A toy robot senses a hand, and receives its remote, by infrared light through three round openings in its chest. Each opening needs a window. Measure from the seat inside the chest shell, forward positive.

- Opening: 6.7 mm across from the seat forward. The chest's face lies 3.5 to 3.8 mm ahead. Round the middle opening a bezel stands out to 4.6 mm; from 3.4 mm on, that opening flares to 8.5 mm across.
- Behind the seat: a recess 8.7 mm across. A light baffle closes it at −1.0 mm and presses on the window.
- The middle window covers a receiver whose domed lens is 4.0 mm across and reaches to +0.9 mm. All three windows are to be the same.
- It must pass 940 nm light and hide what lies behind.
- A child's finger must not push it out or in.
- Indoor use, with drops from 0.85 m.
- 900,000 a year.

The window has to pass infrared, look dark and stay put between shell and baffle. I mould it in polycarbonate tinted to pass infrared, which also withstands knocks.

It is a small cup. The barrel is 6.6 mm across, 0.1 less than the opening, and 3.5 mm long, so it ends about flush with the chest, and in the middle opening 1.1 mm behind the bezel's rim. A flange 8.4 mm across and 1.0 mm thick fills the space between seat and baffle. The seat keeps it from coming out and the baffle from going in, so it needs no cement.

The cup is cored from behind to 4.4 mm, which leaves 0.2 mm round the receiver's lens. Its front is 1.1 mm thick, about the same as its side wall, so it cools evenly and the light crosses little plastic. The gate is on the flange, out of sight and out of the light's way.

The model, in CadQuery:

```python
"""Sensor window."""

import cadquery as cq

SENSOR_D = 6.6

r = SENSOR_D / 2
window = (
    cq.Workplane("XZ")
    .polyline([
        (0, 2.4),
        (r - 1.1, 2.4),
        (r - 1.05, -1),
        (r + 0.9, -1),
        (r + 0.9, 0),
        (r, 0),
        (r - 0.04, 3.2),
        (r - 0.4, 3.5),
        (0, 3.5),
    ])
    .close()
    .revolve(360, (0, 0), (0, 1))
)

result = window
```
